This is the floor of a removable sensor hood that stands on two slotted rails of a robot's deck. The datum is the rails' top, midway between them and halfway along; x runs to the robot's left and y to its rear. The slots run along y at x = ±122.5, with M4 nuts at about y = ±68 that can slide. The left rail has 6.2 mm holes at y = ±110, and the hood must find its place by them to within 1 mm each time. A computer of 0.95 kg sits on top, centred at y = 35, with M4 threads in its feet at ±62 and ±72 mm from its centre. A hatch lies 6 mm below the datum. Two cross rails of the same height close the deck's ends, with their near edges at y = ±170.5. The hood's skirts come down outside, 272 mm apart, and are screwed on with M4 at y = ±132, 12 mm up. Windows in the hood's sides let a key down to the nuts in the rails. Hood and equipment weigh 4 kg, and knocks treble that. Build 150 a year.

Skirts at the sides and rails below call for a shallow tray, so the base is one piece of 2 mm 5052 with two flanges bent up. Their outer faces are 272 mm apart and fill the skirts. They are 20 mm high, which puts the skirt screws clear of the bend.

The skirt screws go in from outside where no spanner reaches the back, so the flanges have 5.4 mm holes for M4 clinch nuts. Two 4.2 mm holes at x = 122.5, y = ±110 take M3 clinch nuts, which hold locating pins for the rail's holes.

The nuts in the rails can slide, so the four holding holes are slots 10 mm long: the nut shows through and can be met without lifting the hood. The computer is screwed on from below, through 4.5 mm holes; low button heads clear the hatch.

The floor runs on to y = ±174 beyond the flanges, and has a 170 × 70 mm window toward the front. The tray is powder-coated, with the clinch seats masked.

The part in CadQuery (millimetres):

```python
"""Hood base. z counts from the ground; the datum, the rails' top, is at z = 285."""

import cadquery as cq

CLEAR = {2.5: 2.9, 3: 3.4, 4: 4.5, 5: 5.5, 6: 6.6}
CLINCH_HOLE = {3: 4.2, 4: 5.4}
SHEET, BEND_R = 2, 2
DECK_Z = 275
RAIL_H = 10
RAIL_X = 122.5
PILOT_Y = 110
RAIL_TOP = DECK_Z + RAIL_H
HOOD_X = 138
HOOD_Y = 141
HOOD_SCREW = (132, 297)
BASE_FLANGE, BASE_SCREW_Y, BASE_WINDOW = 20, 68, (170, 70, -105)  # the screws are reached through the hood's side windows
BASE_APRON, BASE_SLOT = (128, 174), 10
COMPUTER_Y = 35
COMPUTER_SCREW = (62, 72)


def four(x, y):
    return [(s * x, e * y) for s in (1, -1) for e in (1, -1)]


def block(size, at=(0, 0, 0)):
    """A box that stands on at."""
    return cq.Workplane("XY", origin=at).box(*size, centered=(True, True, False))


BASE_X = HOOD_X - SHEET
PILOTS = [(RAIL_X, e * PILOT_Y) for e in (1, -1)]
COMPUTER_HOLES = [(x, COMPUTER_Y + y) for x, y in four(*COMPUTER_SCREW)]

channel = (
    block((2 * BASE_X, 2 * HOOD_Y, BASE_FLANGE), (0, 0, RAIL_TOP))
    .edges("|Y and <Z")
    .fillet(BEND_R + SHEET)
)
inside = (
    block((2 * (BASE_X - SHEET), 2 * HOOD_Y, BASE_FLANGE - SHEET), (0, 0, RAIL_TOP + SHEET))
    .edges("|Y and <Z")
    .fillet(BEND_R)
)
apron = block((2 * BASE_APRON[0], 2 * BASE_APRON[1], SHEET), (0, 0, RAIL_TOP)).edges("|Z").fillet(6)
window = block((*BASE_WINDOW[:2], SHEET), (0, BASE_WINDOW[2], RAIL_TOP)).edges("|Z").fillet(8)

floor = cq.Workplane("XY", origin=(0, 0, RAIL_TOP))
# the slot nuts show through these
slots = floor.pushPoints(four(RAIL_X, BASE_SCREW_Y)).slot2D(BASE_SLOT, CLEAR[4], 90).extrude(SHEET)
computer_holes = floor.pushPoints(COMPUTER_HOLES).circle(CLEAR[4] / 2).extrude(SHEET)
pilot_holes = floor.pushPoints(PILOTS).circle(CLINCH_HOLE[3] / 2).extrude(SHEET)
hood_screws = (
    cq.Workplane("YZ")
    .pushPoints([(e * HOOD_SCREW[0], HOOD_SCREW[1]) for e in (1, -1)])
    .circle(CLINCH_HOLE[4] / 2)
    .extrude(BASE_X, both=True)
)

result = (
    channel.cut(inside)
    .union(apron)
    .cut(window)
    .cut(slots)
    .cut(computer_holes)
    .cut(pilot_holes)
    .cut(hood_screws)
)
```
